This conductor takes 125 A from a breaker's outer pole to a plug contact behind it. Zero is the breaker's centre line, the front face of its terminals and the height of its middle pole.

- Terminal: M6 screw 58 right, 25 down, washer 14 across. Its recess is 17.5 high and starts 50.7 right. Poles are 25 apart, each with such a link.
- Breaker case: ends 65 right.
- Contact: an upright flat 30 high, facing right at 82.05, with a 9 mm hole for an M8 bolt, 192 back at height 0. Its washer is 18 across.
- A plastic housing closes the way 210 back.
- Air between bare poles: at least 9.
- Plugging in pushes the contact forward with 46 N.
- Turned over, the same piece must serve the breaker's other side.
- Earthed sheet steel is near. 8,000 a year.

Three things change between the ends: direction, height and width. The link is laser-cut from 3 mm copper with a 25 mm jog in its flat outline, so the height changes without a bend. One right-angle bend then turns it rearward past the breaker.

The strip is 16 wide. That enters the 17.5 recess and leaves 25 - 16 = 9 between poles. It carries 125/48 = 2.6 A/mm².

A 9 mm hole would leave only 7 of those 16, so the end widens to a palm of 30, which matches the contact and leaves 21 x 3 = 63 mm² beside the bolt. The palm ends 1 short of the housing, 209 back. A bent leg of this length varies by some 0.3, so with a gap of only 0.1 some pieces would press on the housing. The gap of 1 still leaves 17 behind the hole's middle, where the washer needs 9. The terminal's hole is 6.6.

The plug-in push bends the short leg beside the screw's washer: 46 x 18.5/(16 x 3²/6) = 35 MPa.

Tin protects the joints. Epoxy insulates the length between them from the steel nearby.

The part in OpenSCAD (millimetres):

```openscad
// Small inner link.
// x runs right from the breaker's centre line and z up from its middle pole.
// y runs rearward from the front of the cabinet's frame, so the terminals' front face is at y = 195.

$fn = 96;
eps = 0.01;

BAY = 600;  // width of the drawer bay
WEB = 50;
MID_Y = 400;  // front face of the middle uprights
WALL_Y = MID_Y + WEB;  // front face of the back wall
M8_CLEAR = 9;
TRAY_REAR = 405;
BREAKER_X = 280;
BREAKER_FACE = 150;
POLE = 60;
OUT_X = 420;
LEAF_WIDE = 30;
JAW_BOLT_Z = -18;
TAIL_GAP = 0.1;
LIGHT_LEAF = 2;
LINK_JOG = [316, 358];
LINK_PALM = 376;

pole_pitch = 25;
terminal = 58;  // from the breaker's middle
terminal_screw = 6;
pad_depth = 45;  // under the breaker's face
wide = 16;  // copper
thick = 3;
jaw_tail = LIGHT_LEAF + TAIL_GAP / 2;  // from a pole's middle to its link
housing_gap = 1;  // behind the palm; a bent leg varies by some 0.3

pole = -1;

seat = BREAKER_FACE + pad_depth;
start = terminal - 0.44 * wide;
z = pole * pole_pitch;
clear = OUT_X - BREAKER_X + jaw_tail;
leg = clear + pole * POLE;
edge = -wide / 2;
jog = [
    [LINK_JOG[0] - pole * 0.2 * wide, z + edge],
    [LINK_JOG[1] - pole * 0.2 * wide, edge]
];

function unit(v) = v / norm(v);
function left(v) = [-v.y, v.x];
function xy(corner) = [corner[0], corner[1]];

// The points of the arc that rounds corner p between its neighbours a and b.
function arc(a, p, b, radius, steps = 24) =
    let (
        u = unit(a - p),
        v = unit(b - p),
        half = acos(u * v) / 2,
        centre = p + unit(u + v) * radius / sin(half),
        from = p + u * radius / tan(half) - centre,
        first = atan2(from.y, from.x),
        sweep = sign(cross(p - a, b - p)) * (180 - 2 * half)
    )
    [for (i = [0 : steps])
        let (angle = first + sweep * i / steps)
        centre + radius * [cos(angle), sin(angle)]];

// A polygon; a corner's third number is its radius.
module outline(corners) {
    n = len(corners);
    polygon([
        for (i = [0 : n - 1])
            let (p = xy(corners[i]), radius = corners[i][2])
            each radius > 0
                ? arc(xy(corners[(i + n - 1) % n]), p, xy(corners[(i + 1) % n]), radius)
                : [p]
    ]);
}

// The section of a bent sheet. path follows one face from corner to corner, with the metal on its left.
module folded(path, thick, radius) {
    last = len(path) - 1;
    ways = [for (i = [0 : last - 1]) unit(path[i + 1] - path[i])];
    before = [for (i = [0 : last]) ways[max(i - 1, 0)]];
    after = [for (i = [0 : last]) ways[min(i, last - 1)]];
    turn = [for (i = [0 : last]) i == 0 || i == last ? 0 : cross(before[i], after[i])];
    near = [
        for (i = [0 : last])
            [path[i].x, path[i].y, turn[i] == 0 ? 0 : turn[i] > 0 ? radius + thick : radius]
    ];
    far = [
        for (i = [last : -1 : 0])
            let (across = path[i] + left(before[i] + after[i]) * thick / (1 + before[i] * after[i]))
            [across.x, across.y, turn[i] == 0 ? 0 : turn[i] > 0 ? radius : radius + thick]
    ];
    outline(concat(near, far));
}

module field(u0, u1, v0, v1, radius) {
    translate([u0 + radius, v0 + radius])
        offset(r = radius)
            square([u1 - u0 - 2 * radius, v1 - v0 - 2 * radius]);
}

module side() {
    folded(concat([[0, z + edge]], jog, [[TRAY_REAR, edge]]), wide, 4);
    field(LINK_PALM, WALL_Y, -LEAF_WIDE / 2, LEAF_WIDE / 2, 5);
}

difference() {
    intersection() {
        translate([0, 0, -2 * POLE])
            linear_extrude(4 * POLE)
                folded([[leg, TRAY_REAR - housing_gap], [leg, seat], [start, seat]], thick, 1.5 * thick);
        rotate([90, 0, 90])
            linear_extrude(BAY)
                side();
    }
    translate([terminal, seat + eps, z])
        rotate([90, 0, 0])
            cylinder(d = 1.1 * terminal_screw, h = thick + 2 * eps);
    translate([leg - eps, TRAY_REAR + JAW_BOLT_Z, 0])
        rotate([0, 90, 0])
            cylinder(d = M8_CLEAR, h = thick + 2 * eps);
}
```
